The shoulder drive of our robot arm needs a carrier for its motor, clamped between the turret's side face and the gear unit.

From the casting's face, all on the shoulder axis: the casting has a bore of 84 and eight M5 on 96, the first at 22.5°. The gear unit has a flange of 107 and a pilot of 67 that is 3 mm long, with an O-ring of 82 in its face; its screws go through the carrier. The motor takes four M5 on 70, at 45°, and they enter 7 mm. It is centred by a ring of 62 with an O-ring. The wave generator, 60 mm across, leaves backward with the motor.

Grease is pumped in through the middle of the gear's output. Used grease must come out at the carrier's rim, at a plugged M4 that can be reached from outside, and nowhere else. The arm's cup turns round the rim, 1.5 mm clear of it. Its one notch, 6 mm wide and reaching to 7 mm from the casting's face, stands 33° above the rear when the joint is at zero. Peak torque 176 N m. Indoor use. Quantity: 1,000 a year.

I turn it from 6061-T6 bar: a flange of 107 mm, 10 mm thick, with a spigot for the casting on one side and a recess for the gear's pilot on the other. The eight screws clamp the flange, which passes the 176 N m on.

The 62 mm bore clears the wave generator by 1 mm all round and takes the motor's centring ring. A slight taper at its rear edge leads the O-ring in.

The spigot is 6 mm long, so that 12.5 mm of metal is left behind the 3.5 mm recess. The motor's threads are 8.3 mm deep in it and blind, which keeps grease off the screws.

The grease outlet is a 3.3 mm hole drilled from the rim to the bore, 4 mm above the casting's face, with an M4 thread at its mouth. It lies at 33°, where the cup's notch bares it, between a flange hole at 22.5° and a motor thread at 45°, and misses both.

The model, in CadQuery:

```python
"""Large motor plate. z runs from the casting to the gear unit, x to the rear and y down, so an angle above the rear is negative here."""

import math
import cadquery as cq

FIT = 0.04
LEAD_IN = 0.5
PITCH = {4: 0.7, 5: 0.8}
CLEAR = {5: 5.5}
SEAL_RISE, SEAL_RAMP = 0.4, 1.1  # the lead-in of 20 degrees over which a lip or an O-ring goes on
GEAR_PILOT = 3
OUTLET_HIGH, OUTLET_RISE = 4, 33  # the outlet in the rim, which looks up to the rear
PLATE_SPIGOT, MOTOR_THREAD = 6, 8.3  # length of a motor plate's spigot; depth of the large motors' threads in it

# the gear unit
flange, pilot, circle, bolts, bolt = 107, 67, 96, 8, 5
# the motor
motor_circle, motor_bolt = 70, 5
thick, spigot, bore = 10, 84, 62  # thickness, spigot, and the bore that the wave generator passes


def tap_drill(d):
    return round(d - PITCH[d], 1)


def motor_plate_section():
    """Lies between casting and gear unit. z = 0 lies on the casting.
    Once the way behind it is clear, the motor draws out of it backward with its wave generator, while the joint stays bolted up."""
    r, rim, recess = (spigot - FIT) / 2, flange / 2, pilot / 2
    return [
        (bore / 2, back + SEAL_RAMP),
        (bore / 2 + SEAL_RISE, back),
        (r - LEAD_IN, back),
        (r, back + LEAD_IN),
        (r, 0),
        (rim - LEAD_IN, 0),
        (rim, LEAD_IN),
        (rim, thick - LEAD_IN),
        (rim - LEAD_IN, thick),
        (recess + LEAD_IN, thick),
        (recess, thick - LEAD_IN),
        (recess, floor),
        (bore / 2, floor),
    ]


def tapped_hole(d, depth):
    """A blind thread with its drilled core, running up from z = 0."""
    core, drilled = tap_drill(d) / 2, depth + 3 * PITCH[d]
    return (
        cq.Workplane("XZ")
        .polyline([
            (0, 0),
            (d / 2, 0),
            (d / 2, depth),
            (core, depth),
            (core, drilled),
            (0, drilled + core * math.tan(math.radians(31))),
        ])
        .close()
        .revolve(360, (0, 0, 0), (0, 1, 0))
        .val()
    )


back = -PLATE_SPIGOT
floor = thick - GEAR_PILOT - 0.5  # the floor of the recess for the gear unit's pilot

piece = (
    cq.Workplane("XZ")
    .polyline(motor_plate_section())
    .close()
    .revolve(360, (0, 0, 0), (0, 1, 0))
)

unit_holes = (
    cq.Workplane("XY")
    .polarArray(circle / 2, 22.5, 360, bolts)
    .circle(CLEAR[bolt] / 2)
    .extrude(thick)
)

# The motor's threads are blind, so that no grease passes them.
thread = tapped_hole(motor_bolt, MOTOR_THREAD)
motor_threads = (
    cq.Workplane("XY", origin=(0, 0, back))
    .polarArray(motor_circle / 2, 45, 360, 4)
    .eachpoint(lambda place: thread.moved(place), True)
)

# Grease goes in at the middle of the output, through the cup and the wave generator, and out here.
rise = math.radians(-OUTLET_RISE)
out = (math.cos(rise), math.sin(rise), 0)
grease_outlet = cq.Plane(
    origin=(flange / 2 * out[0], flange / 2 * out[1], OUTLET_HIGH),
    xDir=(-out[1], out[0], 0),
    normal=out,
)
grease_way = cq.Workplane(grease_outlet).circle(tap_drill(4) / 2).extrude(-((flange - bore) / 2 + 0.5))
outlet_thread = cq.Workplane(grease_outlet).circle(4 / 2).extrude(-7)

result = (
    piece.cut(unit_holes)
    .cut(motor_threads)
    .cut(grease_way)
    .cut(outlet_thread)
)
```
